- In a servo motor's rotor, this ring closes the front of the laminated core and offers metal that can be removed for balancing.
- Axial datum: the rear face of the shaft's 37 mm collar. The ring lies against it; the core's front face is 3 mm behind.
- Shaft seat: 33.95 mm, bonded; the ring is slid on from the rear.
- Core: 61 mm across, with magnets on its outside from radius 30.5 outward. The ring must not draw off their flux.
- The front bearing's housing, bored 61.97 mm, reaches 1 mm back over the ring's place. The ring turns inside it at up to 3,000 rpm.
- Yearly need: 20,000.

The ring sits at the magnets' ends, so it must be non-magnetic: 304 stainless. Its 3 mm thickness fills the space between collar and core, and sheet of that gauge can be pierced and blanked in one go.

The outside is 60 mm. Balancing wants metal as far out as possible, but the bearing housing's bore overlaps the ring by 1 mm; 60 leaves just under 1 mm of running clearance all round. It also keeps the rim 0.5 mm inside the magnets' seat. The ring weighs about 45 g, most of it open to drilling or grinding.

A punched bore is too rough for a bonded seat with 0.05 mm of play, so it is bored to 34 afterwards. A 0.5 mm lead-in on the front edge helps it onto the shaft.

The part in CadQuery (millimetres):

```python
"""Front balance ring."""

import cadquery as cq

LEAD_IN = 0.5
COLLAR_END = 21.5
CORE_SEAT_D = 34
CORE_Z = 24.5
FRONT_BALANCE = (60, CORE_Z - COLLAR_END)

BALANCE_LEAD_IN = [(CORE_SEAT_D / 2 + LEAD_IN, 0), (CORE_SEAT_D / 2, LEAD_IN)]


def balance_ring(d, t):
    return (
        cq.Workplane("XZ")
        .polyline([*BALANCE_LEAD_IN, (CORE_SEAT_D / 2, t), (d / 2, t), (d / 2, 0)])
        .close()
        .revolve(360, (0, 0), (0, 1))
    )


result = balance_ring(*FRONT_BALANCE)
```
